**Background:** This body joins a pipette's duct to a vacuum bulb or outside air. It meets water and ethanol. 50,000 a year.

Sizes in mm; positions (back, up) start where housing and lever axes cross.

- Lever: blade 3.3×5, swings ±9° on a 2×8 pin at (17, 0) behind a 3.5 rubber stopper; 22.5 N.
- Opposed poppets, 8 back: 3.4 stems, collars resting at ±9, O-rings 3×1.5 on 3.1 roots at ±10.6, lift 1.4. Single drops to 5 mL/s; shut at 10 kPa.
- Plugs over 5.5 springs: 6.6 at −29; 8.6 with O-ring at +31.
- Lever's boot: 22 rim, −9 to −11.2 back; retainer at −12.2, 72 N.
- Plugs' and retainer's loops catch 8 behind their mouths.
- Dome: 14.5 bore, −17.5 to −20.5 back, 23.5 up.
- Filter adapter: 7.4 plug, 10 long, from (0, −29).
- Housing: shelves at −28, 10 to 18 each side, 1.5 ribs beyond; radius 20.4, at 0 21.7.

Single drops and 5 mL/s must both fit into 1.4 mm of poppet lift. A flat seat on the 3.6 mm port would open π × 3.6 × 0.1 = 1.1 mm² after only 0.1 mm. Instead, each O-ring slides in a 5.7 mm bore, and air passes it only through a 90° V notch. The notch starts 0.1 mm beyond the shut ring's middle, and is 0.15 mm deep at 0.4 mm and 1 mm deep at 0.9 mm. The bore leaves 1.3 mm for the 1.5 mm cord, a squeeze of 13%, which seals with little drag.

The body is injection moulded in PP, which stands water and ethanol. Barrel, duct and lever chamber lie in one plane, so the mould parts through them and straight cores draw up, down and forward. 

Two notched wings rest on the shelves and fit the ribs. Ramped lugs hold the loops, and a barb the dome. The pivot hole is blind, so one stopper seals it.

The part in CadQuery (millimetres):

```python
"""Valve body."""

import cadquery as cq
import math

DRAFT = 1
LEVER_Z = 89.5
DOME_Z = 113
KEY_X = 18
KEY_T = 1.8
GLAND_R = 4.3
BARREL_Y, PIVOT_Y, POCKET_Y = 8, 17, 21
VALVE_LOW, VALVE_HIGH, VALVE_WALL = -29, 31, 1.5
BORE_R, SEAT_R, PORT_R, SEAT = 3.3, 2.85, 1.8, 9
BARREL_R, BARREL_TOP_R = BORE_R + VALVE_WALL + 0.2, GLAND_R + VALVE_WALL
CATCH = 8
LUG_W = 2.3
LUG_H = 0.9
WING_X = 19.9
WING_LOW = -28
WING_W = 7
WING_T = 2.4
WEB_H = 8
BOOT_Y = -9
BOOT_R = 10.9
CHAMBER_R = 10
RETAINER_Y, RETAINER_R = -12.2, 12.2
BOSS_Z = DOME_Z - LEVER_Z
BOSS_Y = -17.5
BOSS_R = 7.6
BOSS_L = 3
DOME_RIM = -16
COLLAR = SEAT + 0.8
HEAD = SEAT + 2.4
SPRING_FOOT = SEAT + 3.4
SEAL = (COLLAR + HEAD) / 2
SPRING_L = 10.6
PLUG = SPRING_FOOT + SPRING_L
BLADE_H = 5
BLADE_T = 3.3
PIN_D, PIN_L, PIN_FLOAT, PIN_BOSS_R, PIN_BOSS_X, CAP_R = 2, 8, 0.2, 2.9, 7.4, 1.5
SEAT_LINE = [(PORT_R, SEAT), (SEAT_R, SEAT), (SEAT_R, SEAL + 2), (BORE_R, SEAL + 3.5)]
BARREL_LINE = [(BORE_R + 0.15, VALVE_LOW), *[(r, -z) for r, z in SEAT_LINE[::-1]], *SEAT_LINE, (BORE_R + 0.1, PLUG + 1),
               (GLAND_R, PLUG + 1), (GLAND_R + 0.06, VALVE_HIGH - 1), (GLAND_R + 0.5, VALVE_HIGH)]
DUCT_LINE = [(3.35, VALVE_LOW), (3.1, -3), (2.3, -3), (2, BOSS_Z)]
CHAMBER_LINE = [(6.8, 4.5, 0.6), (CHAMBER_R, BOOT_Y), (BOOT_R, BOOT_Y), (BOOT_R, RETAINER_Y + 0.7), (BOOT_R + 0.3, RETAINER_Y)]
BOSS_LINE = [(3.1, 2.2), (5.5, DOME_RIM + 1.5), (5.8, BOSS_Y - BOSS_L)]
PIN_LINE = [(PIN_D / 2, -PIN_L / 2 - PIN_FLOAT), (PIN_D / 2, PIN_L / 2 + PIN_FLOAT), (CAP_R, PIN_L / 2 + PIN_FLOAT),
            (CAP_R, PIN_BOSS_X - 0.5), (CAP_R + 0.3, PIN_BOSS_X)]
NOTCH_ANGLE, NOTCH_LINE = 90, [(0, 0.1), (0.15, 0.4), (1, 0.9)]


def outline(points):
    """A polygon; a point's third number rounds that corner."""
    section = cq.Sketch().polygon([point[:2] for point in [*points, points[0]]])
    for point in points:
        if len(point) == 3:
            corner = cq.selectors.NearestToPointSelector((point[0], point[1], 0))
            section = section.vertices(corner).fillet(point[2]).reset()
    return section


def to_axis(line):
    """Closes an outline along its axis."""
    return [(0, line[0][1]), *line, (0, line[-1][1])]


def turned(points, y=0):
    """Revolves an outline of (radius, height) about an upright axis."""
    return cq.Workplane("XZ", origin=(0, y, 0)).placeSketch(outline(points)).revolve(360, (0, 0, 0), (0, 1, 0))


def turned_across(points, z=0):
    """Revolves an outline of (radius, y) about an axis from front to back."""
    return cq.Workplane("XY", origin=(0, 0, z)).placeSketch(outline(points)).revolve(360, (0, 0, 0), (0, 1, 0))


def lugs(radius, mouth):
    """Two ramped lugs behind a mouth of that outer radius."""
    half = [(radius + LUG_H, -CATCH), (radius + LUG_H, 1 - CATCH), (radius - 0.3, 4.5 - CATCH)]
    return (cq.Workplane(mouth).polyline(half + [(-x, z) for x, z in half[::-1]]).close()
            .extrude(LUG_W / 2, both=True))


def pocket():
    # The room in which the lever's blade swings
    sections = [cq.Workplane("XZ", origin=(0, y, 0)).rect(width, height).val()
                for y, width, height in ((CHAMBER_LINE[0][1], BLADE_T + 1.1, 10),
                                         (POCKET_Y - 1.2, BLADE_T + 0.3, BLADE_H + 0.6))]
    return cq.Workplane(obj=cq.Solid.makeLoft(sections))


def metering_notch():
    # Air passes the sliding seat ring only here: drops up to 0.6 of lift, then more and more, to a stream at full lift
    sections = []
    for depth, z in NOTCH_LINE + [(NOTCH_LINE[-1][0] + 0.15, -VALVE_LOW - SEAL)]:
        half = (depth + 0.5) * math.tan(math.radians(NOTCH_ANGLE / 2))
        y = SEAT_R - 0.5
        sections.append(cq.Wire.makePolygon(
            [cq.Vector(-half, y, SEAL + z), cq.Vector(half, y, SEAL + z), cq.Vector(0, y + depth + 0.49, SEAL + z)],
            close=True))
    notch = cq.Workplane(obj=cq.Solid.makeLoft(sections, True))
    # A flute leads the air along the poppet's stem
    flute = cq.Workplane("XY", origin=(0, PORT_R + 0.2, 0)).circle(0.6).extrude(SEAT)
    return notch.union(flute)


def barrel_room():
    notches = metering_notch().mirror("XY", union=True)
    return turned(to_axis(BARREL_LINE), BARREL_Y).union(notches.translate((0, BARREL_Y, 0)))


# A barrel for two poppets, a lever chamber between their seats, and a duct from filter to dome
waist, groove = PORT_R + 2.2, BOSS_R - 0.6
body = turned(to_axis([(BARREL_R, VALVE_LOW), (BARREL_R, 1 - SEAT), (waist, 2 - SEAT), (waist, SEAT - 2), (BARREL_R, SEAT - 1),
                       (BARREL_R, PLUG - 2.5), (BARREL_TOP_R, PLUG - 0.5), (BARREL_TOP_R, VALVE_HIGH)]), BARREL_Y)
# Duct and chamber
body = body.union(turned(to_axis([(4.9, VALVE_LOW), (3.6, BOSS_Z)])))
body = body.union(turned_across([(0, 6.3), (8.3, 6), (CHAMBER_R + 1, BOOT_Y + 1.7, 0.5), (RETAINER_R, BOOT_Y + 1.4),
                                 (RETAINER_R, RETAINER_Y), (0, RETAINER_Y)]))
# The dome's boss: shoulder, groove and barb
body = body.union(turned_across(
    [(0, 3.4), (4.5, 3.2), (groove, DOME_RIM + 1.2), (BOSS_R + 0.2, DOME_RIM + 1), (BOSS_R + 0.2, DOME_RIM + 0.1),
     (groove, DOME_RIM), (groove, BOSS_Y), (BOSS_R, BOSS_Y), (BOSS_R - 0.05, BOSS_Y - BOSS_L + 1),
     (BOSS_R - 0.7, BOSS_Y - BOSS_L), (0, BOSS_Y - BOSS_L)], BOSS_Z))
# Lugs for the two plugs and the boot's retainer
body = body.union(lugs(BARREL_TOP_R, cq.Plane((0, BARREL_Y, VALVE_HIGH), (1, 0, 0), (0, -1, 0))))
body = body.union(lugs(BARREL_R, cq.Plane((0, BARREL_Y, VALVE_LOW), (1, 0, 0), (0, 1, 0))))
body = body.union(lugs(RETAINER_R, cq.Plane((0, RETAINER_Y, 0), (1, 0, 0), (0, 0, -1))))
# Blade pocket and pivot bosses
body = body.union(
    cq.Workplane("YZ").polyline([(5, -6.4), (POCKET_Y, -4.2), (POCKET_Y, 4.2), (5, 6.4)]).close()
    .extrude(3.4, both=True, taper=3))
for reach in (PIN_BOSS_X, PIN_LINE[0][1] - 1.2):
    body = body.union(cq.Workplane("YZ", origin=(0, PIVOT_Y, 0)).circle(PIN_BOSS_R).extrude(reach, taper=DRAFT))
# Wings, braced by a web and notched for the housing's ribs
body = body.union(
    cq.Workplane("YZ", origin=(0, 0, WING_LOW + WING_T / 2)).rect(WING_W, WING_T + 0.2)
    .extrude(WING_X, both=True, taper=DRAFT / 2))
web = [cq.Workplane("YZ", origin=(x, 0, WING_LOW + WING_T - 1 + (high + 1) / 2)).rect(thick, high + 1).val()
       for x, thick, high in ((-KEY_X + 1, 1.3, 0.5), (0, 1.7, WEB_H), (KEY_X - 1, 1.3, 0.5))]
body = body.union(cq.Workplane(obj=cq.Solid.makeLoft(web, True)))
body = body.cut(
    cq.Workplane("XY", origin=(0, 0, WING_LOW)).pushPoints([(-WING_X, 0), (WING_X, 0)])
    .box(2 * (WING_X - KEY_X + 0.1), KEY_T - 0.2, 3 * WING_T))
# Spring bores with their seats, and the air passages
body = body.cut(barrel_room())
body = body.cut(turned(to_axis(DUCT_LINE)))
body = body.cut(turned_across(to_axis(CHAMBER_LINE)))
body = body.cut(turned_across(to_axis(BOSS_LINE), BOSS_Z))
body = body.cut(pocket())
# A blind hole takes the pivot pin and its cap
body = body.cut(
    cq.Workplane(cq.Plane((0, PIVOT_Y, 0), (0, -1, 0), (0, 0, 1))).placeSketch(outline(to_axis(PIN_LINE)))
    .revolve(360, (0, 0, 0), (0, 1, 0)))

result = body
```
